Gloved or wet hands need a soft, sure hold on the hard PP grip of a pair of shears. This part covers that grip in two areas and is never taken off. Measured from the grip's rear end and its long axis, the palm-side recess runs from the end to 135 mm and wraps round from 1.5 mm on the finger side of the axis; the finger-side recess runs from 14 to 123 mm and starts 11.5 mm from the axis.

Both are 1.2 mm deep on a shaft of 35 × 23 mm, with two exceptions. The palm-side recess deepens to 3.2 mm at 134 mm, where the grip swells. The finger-side recess slopes in along its curved rear edge, from the surface at 14 mm to 12.8 mm from the axis, 4.7 mm deep, at 24 mm from the rear end, where its floor steps back up to 1.2 mm. A 3 mm hole, 14.5 mm off the axis on the finger side, leads from the rear end into this deeper part of the finger recess. The hand pushes with 200 N and drags along the grip as the tool opens. Make 200,000 a year.

Since it never comes off, I mould it straight onto the core, which sits on a mandrel that fills its bore. The material is a TPE of about 60 Shore A, in a grade that bonds to PP.

The two pads fill their recesses flush, so no edge stands up for the hand to peel. The material also runs through the 3 mm hole and ties the pads together behind the core's surface. That makes them one piece and lets one shot fill both.

The palm side carries 19 ribs at 6 mm pitch against sliding along the grip. They stand 0.7 mm proud on both shoulders and fade to 0.2 mm along the spine, where the palm presses hardest. The finger side stays plain.

The part in CadQuery (millimetres):

```python
"""Grip skin."""

import math

import cadquery as cq

DRAFT = 1
MOUTH_X = 143
SHAFT = (-17.5, 17.5, 23)
HOOK = [(0, -20, -12, 3.5), (1, -21.5, -6.5, 7), (3, -22, -2, 11), (6, -21, 2.5, 14.7), (9, -19, 5.8, 17), (12, -18, 8.3, 18.8),
        (18, -17.5, 12, 21), (24, -17.5, 14.8, 22.1), (30, -17.5, 16.5, 22.6), (36, -17.5, 17.3, 22.9), (42, *SHAFT)]
FLARE = [(129, *SHAFT), (134, -17.5, 19.5, 24), (152, -17.2, 16.8, 22.5)]
OUTER_PAD = [(0, -22), (45, -1.5), (114, -1.5), (135, 21)]  # the edges of the skin: arc, line, arc
INNER_PAD = [(12, -20), (32, -11.5), (112, -11.5), (124, -20)]
SKIN_T, RIB_XS, RIB_R, RIB_RISE, RIB_SPINE = 1.2, range(18, 127, 6), 2.5, 0.7, 0.2
LINK_Y, LINK_D, LINK_L = -14.5, 3, 24  # the hole through which the skin's two pads join


def ovals(rows, ruled=False):
    wires = [
        cq.Workplane("YZ", origin=(x, (inner + outer) / 2, 0)).slot2D(outer - inner, thick).val()
        for x, inner, outer, thick in rows
    ]
    return cq.Workplane(obj=cq.Solid.makeLoft(wires, ruled))


def grip_body():
    """The outside of core and skin together, without the ribs."""
    return ovals(HOOK).union(ovals([HOOK[-1], *FLARE], ruled=True))


def link():
    return cq.Workplane("YZ", origin=(-1, LINK_Y, 0)).circle(LINK_D / 2).extrude(LINK_L)


def pads():
    """The outlines of the skin's two pads, right through the grip."""
    outlines = []
    for pad, beyond in ((OUTER_PAD, [(-SHAFT[2], OUTER_PAD[3][1])]), (INNER_PAD, [])):
        a, b, c, d = [cq.Vector(*p) for p in pad]
        back = [d, *[cq.Vector(*p) for p in beyond], a]
        outlines.append(cq.Wire.assembleEdges([
            cq.Edge.makeTangentArc(b, cq.Vector(-1, 0, 0), a),
            cq.Edge.makeLine(b, c),
            cq.Edge.makeTangentArc(c, cq.Vector(1, 0, 0), d),
            *[cq.Edge.makeLine(p, q) for p, q in zip(back, back[1:])],
        ]))
    return (
        cq.Workplane("XY")
        .newObject(outlines)
        .toPending()
        .extrude(2 * SHAFT[2])
        .translate((0, 0, -SHAFT[2]))
    )


def pad_room():
    """Where the pads lie: inside their outlines and outside the core's sunken faces."""
    sunk = [(x + SKIN_T * (1 - x / HOOK[-1][0]), a + SKIN_T, b - SKIN_T, t - 2 * SKIN_T) for x, a, b, t in HOOK]
    under = ovals(sunk).union(ovals([sunk[-1], (MOUTH_X, *sunk[-1][1:])]))

    # the inner pad is deeper where the link meets it
    length, width, height = LINK_L - INNER_PAD[0][0], SHAFT[2], SHAFT[2] / 2
    spread = 2 * height * math.tan(math.radians(DRAFT))
    deeper = (
        cq.Workplane("XY", origin=(LINK_L - length / 2, LINK_Y + LINK_D / 2 + 0.2 - width / 2, 0))
        .rect(length, width)
        .workplane(offset=height)
        .rect(length + spread, width + spread)
        .loft(ruled=True)
    )
    under = under.cut(deeper).cut(deeper.mirror("XY"))
    return pads().cut(under)


def ribs():
    """Rings that stand out of the outer pad on both shoulders and fade toward its spine."""
    rows = {x: row for x, *row in HOOK}
    rings = []
    for x in RIB_XS:
        _, outer, thick = rows.get(x, SHAFT)
        radius = thick / 2 + RIB_RISE
        plane = cq.Plane(origin=(x, outer + RIB_SPINE - radius, 0), xDir=(0, -1, 0), normal=(1, 0, 0))
        rings.append(cq.Solid.makeTorus(radius - RIB_R, RIB_R).moved(cq.Location(plane)))
    return cq.Workplane("XY").newObject(rings)


result = grip_body().union(ribs()).intersect(pad_room().union(link()))
```
